- Winds two 0.5 mm aramid lines in opposite senses, so that one comes in as the other goes out. Datum: the face of the servo's horn, z along the shaft.
- Horn: 24 mm across, with a 10 mm boss 2 mm high, and four 2.2 mm tapping screws on an 18 mm circle. The horn's centre screw, with a 5.7 mm head that lies on the boss, goes in along the axis with its key when the drum is already on the horn.
- Far end: a 10 mm bore in an aluminium plate, from z = 40 to 43.
- The lines leave toward guides at z = 8.9 and 16.
- Each line travels 648 mm. The servo stalls at 1.5 N m; the pull should then lie between 110 and 150 N.
- A line's end knot holds little, so most of the pull must be gone before it.
- Room: 62 mm across, but an encoder's reader stands up to z = 1, from 19 mm off the axis outward. 12 a year.

I turn it in one piece from acetal rod, which runs dry in the aluminium plate and takes tapping screws.

The core is 23 mm, so the line lies at 11.75 mm: 1,500/11.75 = 128 N at stall, and 74 mm a turn. The travel takes 8.8 turns. I add 3.75 turns that never leave the drum, whose friction should leave the knot about a tenth of the pull. Together they fill 6.3 mm, so each groove is 7 mm wide and takes its line in one layer. The grooves are placed so that the middle of the working turns faces the guides.

The flanges are 55 mm across and 2 mm thick. The first begins at z = 2.5, which clears the encoder's reader by 1.5 mm. Each outer one has a 0.8 mm hole with the knot behind it.

A 10.05 mm recess centres the drum on the horn, and a 6.5 mm bore lets the centre screw's 5.7 mm head and the key through. The far end is a 9.9 mm axle, with a shoulder at z = 39.2 that leaves 0.8 mm of float.

CAD program (build123d, mm):

```python
"""Drum."""

import math
from functools import cache
from build123d import *

SHEET = 3  # thickness of the aluminium plate at the far end, and of the wall behind it
SMALL_BREAK = 0.3
BOX_W = 60
HORN_D = 24
HORN_TOP = 14
HORN_PCD = 18
DRUM_SEAT_D = 10.05
DRUM_SEAT_DEPTH = 2.5
DRUM_Z = HORN_TOP
DRUM_FLANGE_D, DRUM_FLANGE_T, DRUM_GROOVE_W, DRUM_HUB_D, DRUM_HUB_L = 55, 2, 7, HORN_D, 2.5  # a groove takes its line in one layer
DRUM_CORE_D, DRUM_BORE, DRUM_PILOT_D, DRUM_PILOT_DEPTH = 23, 6.5, 1.7, 8
KNOT_R = 13.5
KNOT_HOLE = 0.8
KNOT_MOUTH = 1.2
DRUM_NECK_D, AXLE_D, AXLE_PLAY, AXLE_BREAK, DRUM_FLOAT = 20, 10, 0.1, 0.3, 0.8
DRUM_FLANGES = [DRUM_HUB_L + k * (DRUM_FLANGE_T + DRUM_GROOVE_W) for k in range(3)]
DRUM_SHOULDER = BOX_W - 2 * SHEET - DRUM_FLOAT - DRUM_Z
DRUM_L = DRUM_SHOULDER + SHEET
UP = (Align.CENTER, Align.CENTER, Align.MIN)
Z = Vector(0, 0, 1)


def polar(radius, degrees, z=0):
    return Vector(radius * math.cos(math.radians(degrees)), radius * math.sin(math.radians(degrees)), z)


def rims(part, d, *heights):
    """The circular edges of that diameter at those heights."""
    return [e for e in part.edges().filter_by(GeomType.CIRCLE) if abs(2 * e.radius - d) < 1e-3 and any(abs(e.arc_center.Z - z) < 1e-3 for z in heights)]


HORN_SCREWS = [tuple(polar(HORN_PCD / 2, a))[:2] for a in range(45, 360, 90)]
KNOT_SEATS = [Plane((0, KNOT_R, DRUM_FLANGES[0]), z_dir=-Z), Plane((0, KNOT_R, DRUM_FLANGES[2] + DRUM_FLANGE_T), z_dir=Z)]


@cache
def make_drum():
    """The groove nearer the servo winds the extension line, the other the retraction line."""
    with BuildPart() as drum:
        Cylinder(DRUM_HUB_D / 2, DRUM_HUB_L, align=UP)
        Cylinder(DRUM_NECK_D / 2, DRUM_SHOULDER, align=UP)
        Cylinder((AXLE_D - AXLE_PLAY) / 2, DRUM_L, align=UP)
        with Locations((0, 0, DRUM_FLANGES[0])):
            Cylinder(DRUM_CORE_D / 2, DRUM_FLANGES[2] - DRUM_FLANGES[0], align=UP)
        with Locations(*[(0, 0, z) for z in DRUM_FLANGES]):
            Cylinder(DRUM_FLANGE_D / 2, DRUM_FLANGE_T, align=UP)
        chamfer(rims(drum, AXLE_D - AXLE_PLAY, DRUM_L), AXLE_BREAK)
        with Locations(Plane((0, 0, 0), z_dir=-Z)):
            CounterBoreHole(DRUM_BORE / 2, DRUM_SEAT_D / 2, DRUM_SEAT_DEPTH)
        chamfer(rims(drum, DRUM_SEAT_D, 0), SMALL_BREAK)
        with Locations(*HORN_SCREWS):
            Cylinder(DRUM_PILOT_D / 2, DRUM_PILOT_DEPTH, align=UP, mode=Mode.SUBTRACT)
        with Locations(*KNOT_SEATS):  # each line is knotted behind an outer flange
            CounterSinkHole(KNOT_HOLE / 2, KNOT_MOUTH / 2, DRUM_FLANGE_T, counter_sink_angle=90)
    return drum.part


result = make_drum()
```
